- The part closes a surgical drive pod from above, guides it in a cradle and holds it at eight positions, 2 mm apart.
- Datum: arm axis at the pod's front face; x rearward, z up. Pod: 55.8 mm long, 15.4 mm wide.
- Lower half: seam at z = 0 at the nose, 1.9 along the body, 6.5 at the rear; bonding lip inside it, 1.1 mm high; four 1.2 mm pegs at x = 14.2 and 38, y = ±5.1.
- Cradle, each side: a lip from x = 12.6 to 26.7 with its underside at z = 9, inner edge at y = 7.9; from x = 36 to the cradle's rear edge at 55.2 a groove from z = 1.7 to 3.8, out to y = 10.3. A spring presses the pod up against both. The pod is set in from above 18.5 mm further back, where its rails must stand behind the lips and its lugs behind the grooves, and then slides forward.
- Lock tooth, each side: x = 35.4, 0.95 mm wide, 5.4 mm high, tip at y = 8.05, flanks leaning about 10°.
- Circuit board's top at z = 5.2; a plug on it at x = 28 needs room for wires to z = 13.7.
- Held between the halves: the arm's cup, 3.8 mm, with a 5 mm flange from x = 1.7 to 3; a soft cord collar, 4.1 mm waist, at the rear, z = 6.5.
- Loads: 30 N rearward on the cord, 10 N down. Wet. 1,500 yearly.

The cradle's lips, grooves and lock teeth all act on this half, so rails and rack are moulded in one piece with the PC-ABS skin, in a two-plate mould parted at the seam.

Each rail reaches y = 9 and z = 9, under the cradle's lip. Its edge has eight notches 1.15 mm deep, with 0.1 mm of backlash. The land between two notches is about 0.95 mm wide. At 15 N a side on a 0.67 mm lever it sees 10 N mm / 0.81 mm³ = 12 MPa. Behind, a lug reaches y = 10.1 in the groove, so the pod is held at both ends. Ramps at the fronts of rails and lugs draw it down on the spring as it slides in.

The roof rises to z = 18.1 above the plug, which clears the wires and gives the thumb a hump. Inside, a post and four bosses hold the board down; the bosses take the pegs.

The part in CadQuery (millimetres):

```python
"""Upper shell."""

import math
import cadquery as cq

DRAFT = 1
WINDOW_X = 24
WINDOW_Z = 5.35
WINDOW_HEIGHT = 7.3
GUIDE_GROOVE_Y = 10.3
GUIDE_GROOVE_TOP = 3.8
RACK_PITCH, LOCK_STEPS, RACK_DEPTH, LOCK_LEAN, BACKLASH = 2, 7, 1.15, 10, 0.1
TOOTH_X = 11.4
TOOTH_Y = 8.5
TOOTH_WIDTH = 0.95
TOOTH_LEAD_IN = 0.15
POD_WALL, POD_HALF, POD_END = 1.1, 7.7, 55.8
RAIL_Z, RAIL_TOP, RAIL_Y = 1.9, WINDOW_Z + WINDOW_HEIGHT / 2, 9
RAIL_X, LUG_X, LUG_Y = (8.5, 38), (37, 49.5), GUIDE_GROOVE_Y - 0.2
RAMP_LENGTH, RAMP_DROP = 2.4, 1  # at the front of rails and lugs
CORD_Z = 6.5
NOSE_R, NOSE_LENGTH, NOSE_EDGE_R = 4.9, 5.7, 0.7
POD_SEAM = [(-40, 0), (NOSE_LENGTH, 0), (RAIL_X[0] - 0.1, RAIL_Z), (LUG_X[1] + 0.1, RAIL_Z), (53.4, CORD_Z), (100, CORD_Z)]
POD_TOP = [(-0.2, NOSE_R, NOSE_R, 2), (1.8, 5.1, 5.1, 2), (3.2, 5.6, 5.9, 2), (4.3, 6.4, 8, 2.3), (6, 7.2, 11, 2.6), (8, 7.5, 12.6, 2.9),
           (11, POD_HALF, 13.2, 3.2), (15.5, POD_HALF, 13.8, 3.2), (19.5, POD_HALF, 15.8, 3.1), (23, POD_HALF, 17.6, 3.1),
           (25.7, POD_HALF, 18.1, 3.2), (28.5, POD_HALF, 17.7, 3.2), (33, POD_HALF, 15.6, 3.2), (37, POD_HALF, 13.4, 3.2),
           (42, POD_HALF, 12.3, 3.3), (49.5, POD_HALF, 12.5, 3.8), (51, 7.6, 11.5, 3.6), (54, 7.3, 11, 3.2), (POD_END, 6.6, 10.3, 3)]
BULKHEAD_X = (14.2, 38)
BOARD_Z = 4.4
BOARD_THICKNESS = 0.8
PEG_Y, PEG_D = 5.1, 1.2
POST_X, POST_D = 23.5, 1.8
COLLAR_WAIST = 3.9
COUPLER_X = 13
COUPLER_D = 5.4
COUPLER_LENGTH = 8.9
CUP_D = 3.8
CUP_FLANGE_D = 5
CUP_FLANGE_X = (1.7, 3)
SPIGOT_D = 3.05


def arch(x, y0, y1, base, crown, n, rake):
    """Half a section across X, from y0 to y1 at base. n = 2 is an ellipse, 4 is boxy. Its sides and its plane lean for draft."""
    y, half, high = (y0 + y1) / 2, (y1 - y0) / 2, crown - base
    lean = math.tan(math.radians(1.5 * DRAFT)) * abs(high)
    turns = [k * math.pi / 400 for k in range(401)]
    rise = [math.sin(t) ** (2 / n) if 0 < k < 400 else 0 for k, t in enumerate(turns)]
    fine = [cq.Vector(x + rake * abs(high) * r, y + (half - lean * r) * math.copysign(abs(math.cos(t)) ** (2 / n), math.cos(t)), base + high * r)
            for t, r in zip(turns, rise)]
    run = [0]
    for a, b in zip(fine, fine[1:]):
        run.append(run[-1] + (b - a).Length)
    stops = [run[-1] * k / 14 for k in range(1, 14)]
    spots = [(sum(r <= s for r in run) - 1, s) for s in stops]
    points = [fine[0], *(fine[i] + (fine[i + 1] - fine[i]) * ((s - run[i]) / (run[i + 1] - run[i])) for i, s in spots), fine[-1]]
    ways = [cq.Vector(way * rake * abs(high), -lean, way * high).normalized() * (run[-1] / 14) for way in (1, -1)]
    curve = cq.Edge.makeSpline(points, tangents=ways, parameters=[float(k) for k in range(15)], scale=False)
    return cq.Wire.assembleEdges([curve, cq.Edge.makeLine(points[-1], points[0])])


def even(rows, count):
    """Rows at even steps, on curves that pass through the given ones and never overshoot them."""
    steps = [math.hypot(b[0] - a[0], max(abs(v - u) for u, v in zip(a[1:], b[1:]))) for a, b in zip(rows, rows[1:])]
    rates = [[(v - u) / h for u, v in zip(a, b)] for a, b, h in zip(rows, rows[1:], steps)]
    slopes = [rates[0], *([2 * p * q / (p + q) if p * q > 0 else 0 for p, q in zip(a, b)] for a, b in zip(rates, rates[1:])), rates[-1]]
    out = []
    for i in range(count):
        s, k = i * sum(steps) / (count - 1), 0
        while k < len(steps) - 1 and s > steps[k]:
            s, k = s - steps[k], k + 1
        t, h = s / steps[k], steps[k]
        out.append([(1 + 2 * t) * (1 - t) ** 2 * a + t * (1 - t) ** 2 * h * p + t * t * (3 - 2 * t) * b + t * t * (t - 1) * h * q
                    for a, b, p, q in zip(rows[k], rows[k + 1], slopes[k], slopes[k + 1])])
    return out


def half_body(rows):
    """A smooth solid through rows of (x, y0, y1, base, crown, n), with draft on its end faces."""
    rake, last = math.tan(math.radians(2 * DRAFT)), len(rows) - 1
    return cq.Workplane(obj=cq.Solid.makeLoft([arch(*row, rake * (1 - 2 * k / last)) for k, row in enumerate(rows)]))


def between(points, x):
    k = min(max(sum(p[0] <= x for p in points), 1), len(points) - 1)
    (x0, a), (x1, b) = points[k - 1], points[k]
    return a + (b - a) * (x - x0) / (x1 - x0)


def turned(outline):
    """A solid of revolution about Z from points (radius, z)."""
    return cq.Workplane("XZ").polyline(outline).close().revolve(360, (0, 0, 0), (0, 1, 0))


def prism(z, outline, amount, taper):
    """An outline drawn up from height z, narrowing by the taper angle."""
    points = [cq.Vector(x, y, z) for x, y in outline]
    hand = math.copysign(1, sum(a.cross(b).z for a, b in zip(points, points[1:] + points[:1])))
    normals = [cq.Vector(0, 0, hand).cross(b - a).normalized() for a, b in zip(points, points[1:] + points[:1])]
    inset = amount * math.tan(math.radians(taper))
    far = [p + (m + n) * (inset / (1 + m.dot(n))) + cq.Vector(0, 0, amount) for p, m, n in zip(points, normals[-1:] + normals, normals)]
    return cq.Workplane(obj=cq.Solid.makeLoft([cq.Wire.makePolygon(points, close=True), cq.Wire.makePolygon(far, close=True)], True))


def lay_along_x(piece):
    """Lays a turned piece's z along x."""
    return piece.rotate((0, 0, 0), (0, 1, 0), 90).rotate((0, 0, 0), (1, 0, 0), 45)


def lock_flank(side, y, play=0):
    """The tooth's front (side -1) or rear flank at y, along x from the tooth's middle. With play, that of the rack's notch."""
    return side * (TOOTH_WIDTH + play) / 2 + (y - TOOTH_Y) * math.tan(math.radians(LOCK_LEAN + side * DRAFT))


def pod_rows(wall=0):
    """Rows of the upper half, reaching a little past the seam; with wall, those of the room inside."""
    rows = even(POD_TOP, 48)
    if wall:
        def slope(k, i):
            a, b = rows[max(k - 2, 0)], rows[min(k + 2, len(rows) - 1)]
            return math.hypot(1, (b[i] - a[i]) / (b[0] - a[0]))
        inner = [(r[0], r[1] - wall * slope(k, 1), r[2] - wall * slope(k, 2), r[3]) for k, r in enumerate(rows)]
        ends = [[x, *(between([(r[0], r[i]) for r in inner], x) for i in (1, 2, 3))] for x in (NOSE_LENGTH, POD_END - wall)]
        rows = even([ends[0], *(r for r in inner if NOSE_LENGTH + 0.4 < r[0] < POD_END - wall - 0.4), ends[1]], 36)
    return [(x, -half, half, between(POD_SEAM, x) - (1 if wall else 0.6), crown, n) for x, half, crown, n in rows]


def pod_side():
    """All that lies above the seam."""
    outline = [*POD_SEAM, (POD_SEAM[-1][0], 60), (POD_SEAM[0][0], 60)]
    return cq.Workplane("XZ").polyline(outline).close().extrude(60, both=True)


def rail(side, span, reach, top, rack=()):
    """A rail or lug, whose top bears on the cradle. The ramp at its front draws the pod down on the slide spring as it is docked."""
    start, end = span
    outline = [(start, 5.8), (start, reach - 0.6), (start + 0.8, reach), *rack, (end - 0.5, reach), (end, reach - 0.5), (end, 5.8)]
    ramp = [(start - RAMP_LENGTH, top - 2 * RAMP_DROP), (start + 2 * RAMP_LENGTH, top + RAMP_DROP), (start - RAMP_LENGTH, top + RAMP_DROP)]
    bevel = [(end - 2.3, top + 1), (end + 1.7, top - 1), (end + 1.7, top + 1)]
    return (
        prism(RAIL_Z - 0.1, [(x, side * y) for x, y in outline], top - RAIL_Z + 0.1, 0.6 * DRAFT)
        .cut(cq.Workplane("XZ").polyline(ramp).close().extrude(20, both=True))
        .cut(cq.Workplane("XZ").polyline(bevel).close().extrude(20, both=True))
    )


def rack_outline():
    """The notches in a rail's edge, from front to rear (x, y)."""
    flank = [(RAIL_Y - RACK_DEPTH, BACKLASH), (RAIL_Y - TOOTH_LEAD_IN, BACKLASH), (RAIL_Y, BACKLASH + 2 * TOOTH_LEAD_IN)]
    return [(WINDOW_X + TOOTH_X - k * RACK_PITCH + lock_flank(side, y, play), y) for k in range(LOCK_STEPS, -1, -1) for side in (-1, 1) for y, play in flank[::side]]


def shell_outside():
    body = half_body(pod_rows()).faces("<X").edges(">Z").fillet(NOSE_EDGE_R)
    for way in (1, -1):
        body = body.union(rail(way, RAIL_X, RAIL_Y, RAIL_TOP, rack_outline()))
        body = body.union(rail(way, LUG_X, LUG_Y, GUIDE_GROOVE_TOP))
    return body


def shell_seats():
    """Seats at the seam for the arm's cup and the cord's collar."""
    cup, flange, spigot, skirt = CUP_D / 2 + 0.05, CUP_FLANGE_D / 2 + 0.1, SPIGOT_D / 2 + 0.05, COUPLER_D / 2 + 0.25
    (front, rear), wall = CUP_FLANGE_X, COUPLER_X - COUPLER_LENGTH - 0.2
    arm = turned([(0, -2), (cup, -2), (cup, front), (flange, front), (flange, rear + 0.1), (spigot, rear + 0.1), (spigot, wall), (skirt, wall),
                  (skirt, NOSE_LENGTH + 0.6), (0, NOSE_LENGTH + 0.6)])
    cord = turned([(0, POD_END - POD_WALL - 0.8), (COLLAR_WAIST / 2, POD_END - POD_WALL - 0.8), (COLLAR_WAIST / 2, POD_END + 2), (0, POD_END + 2)])
    return lay_along_x(arm), lay_along_x(cord).translate((0, 0, CORD_Z))


def shell_room():
    board_top = BOARD_Z + BOARD_THICKNESS
    pegs = [(x, y) for x in BULKHEAD_X for y in (PEG_Y, -PEG_Y)]
    bosses = (  # bosses and the post that hold the board down
        cq.Workplane("XY", origin=(0, 0, board_top))
        .pushPoints([(x, 1.3 * y) for x, y in pegs])
        .slot2D(0.6 * PEG_Y + 3.2, 3.2, 90)
        .pushPoints([(POST_X, 0)])
        .circle(POST_D / 2)
        .extrude(14, taper=-0.7 * DRAFT)
    )
    room = half_body(pod_rows(POD_WALL)).cut(bosses)
    peg_hole = turned([(0, -0.1), (PEG_D / 2 + 0.3, -0.1), (PEG_D / 2 + 0.1, 0.3), (PEG_D / 2 + 0.07, 3.6), (0, 3.6)])
    for x, y in pegs:
        room = room.union(peg_hole.translate((x, y, board_top)))
    return room


half = shell_outside().intersect(pod_side()).cut(shell_room())
for seat in shell_seats():
    half = half.cut(seat)

result = half
```
